The shaft joins a pipette's handle to its tip and houses the piston. Heights are from its lower end.

- Tip seat: cone 4.75 mm across at 0, widening 0.07 mm per mm up to 10. It must be airtight.
- Piston: 4.02 mm, its end coming down to 70.5.
- Seal: 9 mm across, in a pocket from 94.2 to 98.05. Its retainer, 10.1 mm across, lands on a shelf there, with a 9.4 mm spring above.
- Top: seats at 113.5 against a threaded spigot with a 15.2 mm bore. A nut pushes up from below, through a 14.2 mm hole, and clears 18.5 mm.
- An ejector tube slides round it, 6.7 mm inside at 12 and 8.4 mm at 88.

Tips can be pushed on with up to 100 N, and pulling one off can drag down with 100 N. Air volume between piston and tip must be small. Steam at 121 °C, ethanol wipes. 50,000 a year.

I use PVDF for the steam and ethanol, moulded in one cavity so that no parting line crosses the tip cone and leaks.

The ejector tube leaves little room, so the outside grows from 6.3 mm above the cone to 8 mm at 89.6, about 0.2 mm a side inside the tube. It is slender for a 100 N push; buckling needs a test.

Inside, the chamber is 4.4 mm at 70 and widens slightly upward, so the piston never touches it. Below the piston's reach the passage is only 1.5 to 2.2 mm. Carrying 4.4 mm down to the cone would add about 0.7 mL of air. The passage is narrowest at 34, where two cores meet, each tapered to draw from its own end.

Above the seal's pocket the bore steps to 10.2 mm, which makes the retainer's shelf. A flange 18.2 mm across and 2 mm thick takes the nut: 100 N on its 102 mm² is 1 MPa. A 2 mm lip above it centres the shaft in the spigot.

The part in OpenSCAD (millimetres):

```openscad
// Shaft.

$fn = 96;

DRAFT = 0.01;  // mm a mm, on long moulded faces
TIP_L = 52.5;
CONE_D = 4.75;
CONE_L = 10;
CONE_TAPER = 0.07;
CONE_SEAT = 7;
BODY_Z = 169;
SPIGOT_L = 10;
FLANGE_T = 2;
SEAL_AT = 94.2;
SEAL_D = 9;
SEAL_POCKET = 3.85;
PASSAGE_D = 1.5;
PASSAGE_WAIST = 34;
CHAMBER_AT = 70;
CHAMBER_D = 4.4;
BARREL_BORE = 10.2;
SHAFT_Z = TIP_L - CONE_SEAT;
SHAFT_L = BODY_Z - SPIGOT_L - SHAFT_Z;

function xy(p) = [p[0], p[1]];
function unit(v) = v / norm(v);

// The arc of radius r that rounds corner p between its neighbours a and b.
function arc(a, p, b, r, steps = 12) =
    let (
        u = unit(a - p),
        v = unit(b - p),
        half = acos(u * v) / 2,
        centre = p + unit(u + v) * r / sin(half),
        start = p + u * r / tan(half) - centre,
        from = atan2(start[1], start[0]),
        sweep = -sign(cross(u, v)) * (180 - 2 * half)
    )
    [for (i = [0 : steps])
        let (t = from + sweep * i / steps)
        centre + r * [cos(t), sin(t)]];

// An outline through points [u, v], or [u, v, corner radius].
function outline(points) =
    let (n = len(points))
    [for (i = [0 : n - 1])
        let (p = points[i])
        each len(p) == 3
            ? arc(xy(points[(i + n - 1) % n]), xy(p), xy(points[(i + 1) % n]), p[2])
            : [p]];

// Revolves a profile of [radius, height] points about the z axis.
module spin(points) {
    rotate_extrude()
        polygon(outline(points));
}

top = SHAFT_L;
seal = SEAL_AT;
under = SHAFT_L - FLANGE_T;
waist = PASSAGE_D / 2;
mouth = PASSAGE_D / 2 + DRAFT * PASSAGE_WAIST;
chamber = CHAMBER_D / 2;

spin([
    // outside, from the tip up
    [mouth, 0],
    [CONE_D / 2, 0, 0.2],
    [(CONE_D + CONE_TAPER * CONE_L) / 2, CONE_L],
    [2.75, 11],
    [3.15, 13],
    [4, 89.6, 2],
    [6.7, 95, 2],
    [6.9, under],
    [9.1, under],
    [9.1, top],
    [7.45, top],
    [7.35, top + 2],
    // bore, from the top down
    [5.35, top + 2],
    [BARREL_BORE / 2, seal + SEAL_POCKET],
    [SEAL_D / 2, seal + SEAL_POCKET],
    [SEAL_D / 2, seal],
    [chamber + DRAFT * (seal - CHAMBER_AT), seal],
    [chamber, CHAMBER_AT],
    [mouth, 2 * PASSAGE_WAIST],
    [waist, PASSAGE_WAIST]
]);
```
